Inside a surface robot, a compass unit and a satellite receiver must stand above the computer, just under the lid's window.

Datum: the equipment tray's top face, and the computer's centre line.
- The computer is 115 wide; its top is at 44. It needs air above it.
- M3 threads in the tray at ±75.
- The compass unit has a 24 x 36 base and M3 lugs at -45 and -11. The receiver has a 36 x 40 base and M3 lugs at 3 and 49. Both are screwed down with nuts underneath.
- Together they weigh 52 g; knocks reach 5 g.
- The window is at 126, and the receiver stands 18 high.
- Nothing here may disturb the compass.

Five a year.

The compass rules out ordinary steel, and the computer below rules out a post in the middle. A bent aluminium strip spans it: non-magnetic, and stiff enough for 52 g, which pulls with only 2.6 N at 5 g.

It is a hat section of 2 mm sheet, laser-cut and bent four times. The legs stand 124 mm apart inside, 4.5 mm clear of the computer on each side. The underside is at 62, which leaves 18 mm over the computer for air, nuts and screw ends. The receiver then reaches 82, well under the window.

A width of 44 mm carries both bases whole, the deeper being 40. Four 3.4 mm holes in the top match the lugs, and one in each foot meets the tray's threads at ±75. The feet end 6 mm beyond their screws, to keep the part compact.

CAD program (CadQuery, mm):

```python
"""Sensor bridge."""

import cadquery as cq

CLEAR = {3: 3.4, 4: 4.5, 5: 5.5, 6: 6.6}
BRIDGE_W, BRIDGE_T, BRIDGE_SPAN, BRIDGE_H, BRIDGE_SCREW_X = 44, 2, 124, 62, 75
IMU_X = -28
GNSS_X = 26
SENSOR_LUGS = 46

BRIDGE_SCREWS = [(-BRIDGE_SCREW_X, 0), (BRIDGE_SCREW_X, 0)]
SENSOR_SCREWS = [(IMU_X - 17, 0), (IMU_X + 17, 0),
                 (GNSS_X - SENSOR_LUGS / 2, 0), (GNSS_X + SENSOR_LUGS / 2, 0)]


def hat(half_span, height, thickness, screw_x, foot):
    """The outline of a hat section that stands on z = 0; half_span and height are inside sizes."""
    inner, outer, end = half_span, half_span + thickness, screw_x + foot
    top = height + thickness
    return [(-end, 0), (-inner, 0), (-inner, height), (inner, height), (inner, 0), (end, 0),
            (end, thickness), (outer, thickness), (outer, top), (-outer, top), (-outer, thickness), (-end, thickness)]


def bends(heights):
    """Picks the bend edges at the given heights, without the ends of the feet."""
    return lambda e: (abs(e.Center().x) < BRIDGE_SCREW_X
                      and any(abs(e.Center().z - z) < 0.01 for z in heights))


strip = (
    cq.Workplane("XZ")
    .polyline(hat(BRIDGE_SPAN / 2, BRIDGE_H, BRIDGE_T, BRIDGE_SCREW_X, 6))
    .close()
    .extrude(BRIDGE_W / 2, both=True)
)
strip = strip.edges("|Y").filter(bends([BRIDGE_T, BRIDGE_H])).fillet(BRIDGE_T)
strip = strip.edges("|Y").filter(bends([0, BRIDGE_H + BRIDGE_T])).fillet(2 * BRIDGE_T)

holes = (
    cq.Workplane("XY", origin=(0, 0, -1))
    .pushPoints(BRIDGE_SCREWS + SENSOR_SCREWS)
    .circle(CLEAR[3] / 2)
    .extrude(BRIDGE_H + BRIDGE_T + 2)
)

result = strip.cut(holes)
```
